A camera crane needs one turning base. Positions are in mm from the swing axis, forward then sideways. Below lies a slewing ring with twelve M8 threads at 187 radius, every 30° from 15° off forward. On top stand four frame feet with M10 bolts at (235, ±95) and (-303, ±95), and two jack brackets with M8 screws at (-242, ±68) and (-206, ±68). A drive housing of 58 diameter passes through at (-40, -86); its cover has M6 screws at 108 radius, at -75°, 30°, 145° and 195°. M6 pillars stand at (-98, -86) and, underneath, at (155, 0). Two M8x1 switches look down at (-121, 70) and (-78, 99), and a socket panel has M5 screws at (-319, ±30). For transport, two M8 set screws at (-258, ±148) are run down through the plate onto the carriage's deck, 25 mm below it. At worst the jack presses down with 2.6 kN, each rear foot pulls up with 1.4 kN and each front foot presses with 0.5 kN. The studio is dry.

The worst bending is at the tail, where the rear feet pull up 122 mm behind the nearest ring screws and the jack presses down 43 mm behind them. That leaves 2.8 × 122 - 2.6 × 43, about 230 N m. A 15 mm aluminium plate, about 340 mm wide there, sees about 20 MPa with the screw holes taken off.

One flat part suits laser cutting. Its edges are broken 0.4 mm on a router, and the holes are drilled and tapped in a jig. The outline is 610 mm long and tapers from 360 to 280 mm.

I use eight of the ring's twelve threads. The other four lie 181 mm out to the sides, beyond the plate's edge, and the boom's load acts fore and aft. The drive gets a 60 mm hole, which leaves 1 mm all round to set its gear mesh. Brackets and panel screw into threads in the plate, so they need no nuts underneath.

CAD program (build123d, mm):

```python
"""Table."""

import math
from build123d import *

MODULE = 1.5
DECK_Z = 155
TRACK_PANEL_SCREW = 16
RING_H = 25
RING_INNER_R = 187
SWING_TEETH = 108
PINION_TEETH = 18
PINION_R, PINION_ANGLE = MODULE * (SWING_TEETH + PINION_TEETH) / 2, -115
HOUSING_D = 58
TABLE_T = 15
TABLE_Z = DECK_Z + RING_H + TABLE_T
TABLE_EDGE = [(-340, 125), (-300, 180), (245, 140), (270, 115)]
TABLE_SCREW_ANGLES = (15, 45, 135, 165, 195, 225, 315, 345)
STEADY_SCREWS = [(-258, side * 148) for side in (-1, 1)]  # run down onto the deck for transport
COVER_SCREW_R = 108
COVER_ANGLES = (-75, 30, 145, 195)
DOG_R = 155
SWING_LIMIT, SWING_HOME = (140, 150), (126, 128)  # radius and angle of the two switches, each over its own circle of flags
PROP_U = -98
PANEL_U = -360
PANEL_SCREW_U = 41
PANEL_SCREW_V = 30
PIVOT_U, PIVOT_Z, PIVOT_GAP = -540, 1026, 210  # upper rear pivot: behind the swing axis, high; down to the lower one
FRAME_V = 95  # from the boom's middle to the frame tubes
DIAGONAL_ANGLE, LEG_ANGLE = 43, 20.5  # from upright
DIAGONAL_REACH = (PIVOT_Z - TABLE_Z) / math.cos(math.radians(DIAGONAL_ANGLE))
LEG_REACH = (PIVOT_Z - PIVOT_GAP - TABLE_Z) / math.cos(math.radians(LEG_ANGLE))
FRONT_FOOT_U = PIVOT_U + DIAGONAL_REACH * math.sin(math.radians(DIAGONAL_ANGLE))
REAR_FOOT_U = PIVOT_U + LEG_REACH * math.sin(math.radians(LEG_ANGLE))
REAR_BOLT_U = 5
JACK_U = -224
ANGLE_V = 40.2
ANGLE_SCREW = (18, 28)
CLEAR = {3: 3.4, 4: 4.5, 5: 5.5, 6: 6.6, 8: 9, 10: 11, 12: 13.5}
EDGE_BREAK = 0.4  # on plates too large for the tumbler
UP = (0, 0, 1)
EAST = (1, 0, 0)
NORTH = (0, 1, 0)
UNDER = (Align.CENTER, Align.CENTER, Align.MAX)
SIDES = (-1, 1)


def at(origin, z=UP, x=None):
    """A place, with the directions of its z and x."""
    if x is None:
        x = NORTH if abs(Vector(z).normalized().X) > 0.9 else Vector(EAST) - Vector(z).normalized() * Vector(z).normalized().X
    return Plane(origin, x_dir=x, z_dir=z).location


def polar(r, angle):
    return r * math.cos(math.radians(angle)), r * math.sin(math.radians(angle))


def on_face(z, points, way=UP):
    return [at((x, y, z), way) for x, y in points]


def drilled(d, depth, *places):
    """Holes that run against each place's z."""
    with Locations(*places):
        Cylinder(d / 2, depth, align=UNDER, mode=Mode.SUBTRACT)


def countersunk(m, depth, *places):
    """For ISO 10642 heads."""
    drilled(CLEAR[m], depth, *places)
    with Locations(*places):
        Cone(m / 2, 1.12 * m, 0.62 * m, align=UNDER, mode=Mode.SUBTRACT)


def break_edges(plate):
    """All round both of its faces."""
    levels = plate.edges().group_by(Axis.Z)
    chamfer(levels[0] + levels[-1], EDGE_BREAK)


PINION_AT = polar(PINION_R, PINION_ANGLE)
PANEL_SCREWS, TRACK_PANEL_SCREWS = ([(PANEL_SCREW_U, side * v) for side in SIDES] for v in (PANEL_SCREW_V, TRACK_PANEL_SCREW))
SWING_SWITCHES = [polar(*SWING_LIMIT), polar(*SWING_HOME)]
TABLE_SCREWS = [polar(RING_INNER_R, angle) for angle in TABLE_SCREW_ANGLES]
COVER_SCREWS = [polar(COVER_SCREW_R, angle) for angle in COVER_ANGLES]
FOOT_BOLTS = [(u, side * FRAME_V) for u in (FRONT_FOOT_U, REAR_FOOT_U + REAR_BOLT_U) for side in SIDES]
ANGLE_SCREWS = [(JACK_U + along * ANGLE_SCREW[0], side * (ANGLE_V + ANGLE_SCREW[1])) for along in SIDES for side in SIDES]

with BuildPart() as table:
    with BuildSketch() as outline:
        Polygon(*[(u, -v) for u, v in TABLE_EDGE], *reversed(TABLE_EDGE), align=None)
        fillet(outline.vertices(), 5)
    extrude(amount=TABLE_T)
    break_edges(table)
    drilled(HOUSING_D + 2, TABLE_T, at((*PINION_AT, TABLE_T)))
    countersunk(8, TABLE_T, *on_face(TABLE_T, TABLE_SCREWS))
    drilled(CLEAR[10], TABLE_T, *on_face(TABLE_T, FOOT_BOLTS))
    drilled(8, TABLE_T, *on_face(TABLE_T, ANGLE_SCREWS + SWING_SWITCHES + STEADY_SCREWS))
    drilled(6, TABLE_T, *on_face(TABLE_T, COVER_SCREWS + [(DOG_R, 0), (PROP_U, PINION_AT[1])]))
    drilled(5, TABLE_T, *on_face(TABLE_T, [(PANEL_U + u, v) for u, v in PANEL_SCREWS]))

result = table.part
```
